- Holds an 80 mm fan against a stack of thin fins. A technician must be able to push fan and holder on and pull them off by hand.
- Datum: the fan's axis, where it meets the plane of the fins' front edges.
- Fan, in front: 80 x 80, air outlet 84 across the corners and 76.7 between its four flats, holes on a square of 71.5. It takes countersunk 5 mm screws with 7 mm heads, driven from the fins' side.
- Fins, behind: 0.4 thick, pitch 2. The top face is 42.2 above the axis, the lowest underside 34.2 below it.
- Fin corners: teeth out to 38.7 on each side, 4 deep from front to back, each rolled under into a hem that reaches 1.6 below its fin. Behind them the fins are 36.5 to a side, back to 9.5.
- The fan's motor alone weighs 90 g; shocks reach 20 g.
- Air leaves the fan at up to 4,500 rpm and must pass freely.
- 20,000 a year.

Screws can't hold in 0.4 mm fins, so the part snaps on. It is moulded in PC V0, which is tough enough to flex at each fan change.

The plate is 84 x 86 and 2 thick, with an opening as wide as the fan's outlet allows. A wedge-shaped ledge, 6 long, lies on the top fin and carries the weight. Two smaller wedges pass under the lowest fin with 0.4 of play, so the fan can't jump up. Their slopes help to find the stack.

Two ribbed arms, 8 long, reach behind the fins' teeth and spread the hold over sixteen fins. They are too short and deep to bend; the plate's slim sides, 3.2 wide beside the opening, twist and let them swing out. Their barbs are 0.65 deep with a 50° ramp, and rest sprung by 0.2. The ramp draws the plate against the fins, and slips at a firm pull.

The opening reaches under the barbs, so the mould needs no slide. Low lips at the sides stand 0.3 off the fan.

The model, in FreeCAD:

```python
"""Bracket. The origin is on the fan's axis in the plate's front face, 2 in front of the fins' front edges; y is up, and z runs forward to the fan.
FIN_Z, FIN_FRONT, TOOTH_X, STACK_TOP, FAN_X and FAN_Z are places in the whole cooler, whose x runs rearward and z up."""

from math import radians, tan
import FreeCAD as App
import Part
from FreeCAD import Vector

DRAFT = 0.6
FIN_Z, FIN_COUNT, FIN_PITCH, FIN_T = 31.5, 39, 2, 0.4
FIN_FRONT = -30
TOOTH_X = -26
TOOTH_Y = 38.7
STACK_TOP = FIN_Z + (FIN_COUNT - 1) * FIN_PITCH + FIN_T
FAN_HOLES = 71.5
OUTLET_R = 42
SCREW_HEAD = 7
SCREW_HOLE = 5.3
BRACKET_W, BRACKET_H, BRACKET_T, BRACKET_R, WINDOW = 84, 86, 2, 6, 77.5
LIP_T, LIP_H, LIP_R, SIDE_LIP, TOP_LIP = 1.7, 3.5, 0.6, (54, 36), (62, 56)
ARM_L, ARM_ROOT, ARM_TIP, ARM_SKIN, ARM_TAPER, ARM_R, ARM_NOSE = 8, 32, 30, 1.2, 1, 4, 1
ARM_SLOTS, ARM_SLOT_W, ARM_SLOT_PITCH = 7, 1.4, 4
BARB, BARB_PRELOAD, BARB_RAMP, BARB_CREST = 0.65, 0.2, 50, 0.3  # the sloped barb is drawn into the fins' teeth; it presses, and lets go at a hand's pull
LEDGE_L, LEDGE_T, LEDGE_FLAT, LEDGE_TIP = 6, 1.6, 2, 0.5  # wedge-shaped, so that it finds the stack
KEEPER_X, KEEPER_W, KEEPER_PLAY = 28, 6, 0.4  # two more such wedges pass under the lowest fin
FAN_X, FAN_Z = FIN_FRONT - BRACKET_T, FIN_Z + 17 * FIN_PITCH + FIN_T / 2
BRACKET_TOP = STACK_TOP + LEDGE_T - FAN_Z
CREST_Z = FAN_X - TOOTH_X - (BARB - BARB_PRELOAD) / tan(radians(BARB_RAMP))
CATCH_Z = CREST_Z + (WINDOW / 2 - TOOTH_Y + BARB) / tan(radians(BARB_RAMP))


def lean(depth, taper=DRAFT):
    """What a drafted wall gives way over that depth."""
    return depth * tan(radians(taper))


def prism(points, direction):
    """The polygon through the points, extruded."""
    return Part.Face(Part.makePolygon(points + points[:1])).extrude(direction)


def rectangle(x, z, length, width):
    """A level rectangle centred on (x, 0, z)."""
    a, b = length / 2, width / 2
    return Part.makePolygon([Vector(x + i * a, j * b, z) for i, j in ((-1, -1), (1, -1), (1, 1), (-1, 1), (-1, -1))])


def barb_room():
    """The inside of an arm (x, z), from the plate's back down the ramp to the barb's crest."""
    return [(WINDOW / 2 + lean(-BRACKET_T - CATCH_Z), -BRACKET_T), (WINDOW / 2, CATCH_Z), (TOOTH_Y - BARB, CREST_Z)]


def ledge(y, way, width, taper=DRAFT):
    """A wedge behind the plate: it bears at the height y, and its back lies that way."""
    section = [(0, 0), (lean(LEDGE_FLAT), LEDGE_FLAT), (LEDGE_T - LEDGE_TIP, LEDGE_L), (LEDGE_T - lean(LEDGE_L), LEDGE_L), (LEDGE_T, 0)]
    wedge = prism([Vector(-width / 2, y + way * a, -BRACKET_T - b) for a, b in section], Vector(width, 0, 0))
    flanks = Part.makeLoft([
        rectangle(0, -BRACKET_T, width, 2 * BRACKET_H),
        rectangle(0, -BRACKET_T - LEDGE_L, width - 2 * lean(LEDGE_L, taper), 2 * BRACKET_H),
    ], True)
    return wedge.common(flanks)


origin, z_axis = Vector(0, 0, 0), Vector(0, 0, 1)
inner, edge, back = WINDOW / 2, BRACKET_W / 2, -BRACKET_T
mouth, tip = barb_room()[0][0], back - ARM_L

side = [(ARM_TIP / 2, tip), (ARM_ROOT / 2, back), (ARM_ROOT, back), (ARM_ROOT, 0)]
outline = prism([Vector(0, y, z) for y, z in side + [(-y, z) for y, z in reversed(side)]], Vector(edge, 0, 0))
roots = [
    e for e in outline.Edges
    if abs(abs(e.CenterOfMass.y) - ARM_ROOT / 2) < 0.1 and abs(e.CenterOfMass.z - back) < 0.1
]
outline = outline.makeFillet(ARM_R, roots)

slot_x = inner + ARM_SKIN + 0.1 + 5 / 2
slot = Part.makeLoft([
    rectangle(slot_x, back, 5, ARM_SLOT_W),
    rectangle(slot_x, tip, 5 + 2 * lean(ARM_L), ARM_SLOT_W + 2 * lean(ARM_L)),
], True)
# The ribs' bevelled noses run on past the skin, and find the teeth
nose_w = ARM_SLOT_W + 2 * lean(ARM_L)
nose = Part.makeBox(5, nose_w, ARM_NOSE, Vector(inner - 5 / 2, -nose_w / 2, tip))
slot_places = [Vector(0, (i - (ARM_SLOTS - 1) / 2) * ARM_SLOT_PITCH, 0) for i in range(ARM_SLOTS)]
profile = barb_room() + [(TOOTH_Y - BARB, CREST_Z - BARB_CREST), (inner + 0.2, tip + ARM_NOSE), (inner + 0.2 + ARM_NOSE, tip), (edge - ARM_TAPER, tip), (edge, back)]
arm = prism([Vector(x, -ARM_ROOT, z) for x, z in profile], Vector(0, 2 * ARM_ROOT, 0)).common(outline)
arm = arm.cut([slot.translated(place) for place in slot_places])
arm = arm.cut([nose.translated(place) for place in slot_places])

window = Part.makeCylinder(OUTLET_R + 0.3, BRACKET_T, Vector(0, 0, back)).common(
    Part.makeBox(2 * mouth, WINDOW, BRACKET_T, Vector(-mouth, -inner, back))
)
bracket = Part.makeBox(BRACKET_W, BRACKET_H, BRACKET_T, Vector(-edge, BRACKET_TOP - BRACKET_H, back))
corners = [e for e in bracket.Edges if e.BoundBox.ZLength > BRACKET_T / 2]
bracket = bracket.makeFillet(BRACKET_R, corners).cut(window)

for angle, reach, (root, crest) in ((0, edge, SIDE_LIP), (180, edge, SIDE_LIP), (90, BRACKET_TOP, TOP_LIP)):
    lip = Part.makeLoft([
        rectangle(reach - LIP_T / 2, 0, LIP_T, root),
        rectangle(reach - LIP_T / 2, LIP_H, LIP_T - 2 * lean(LIP_H), crest),
    ], True)
    bracket = bracket.fuse(lip.rotated(origin, z_axis, angle))
bracket = bracket.removeSplitter()
rims = [e for e in bracket.Edges if all(v.Z > LIP_H - 0.01 for v in e.Vertexes)]
bracket = bracket.makeFillet(LIP_R, rims)

keeper = ledge(FIN_Z - KEEPER_PLAY - FAN_Z, -1, KEEPER_W)
for piece in (
    arm,
    arm.rotated(origin, z_axis, 180),
    ledge(STACK_TOP - FAN_Z, 1, BRACKET_W - 2 * BRACKET_R, 45),
    keeper.translated(Vector(KEEPER_X, 0, 0)),
    keeper.translated(Vector(-KEEPER_X, 0, 0)),
):
    bracket = bracket.fuse(piece)

for x in (-FAN_HOLES / 2, FAN_HOLES / 2):
    for y in (-FAN_HOLES / 2, FAN_HOLES / 2):
        place = Vector(x, y, back)
        bracket = bracket.cut(Part.makeCylinder(SCREW_HOLE / 2, BRACKET_T + LIP_H, place))
        bracket = bracket.cut(Part.makeCone(SCREW_HEAD / 2, 0, SCREW_HEAD / 2, place))

result = bracket.removeSplitter()
Part.show(result)
```
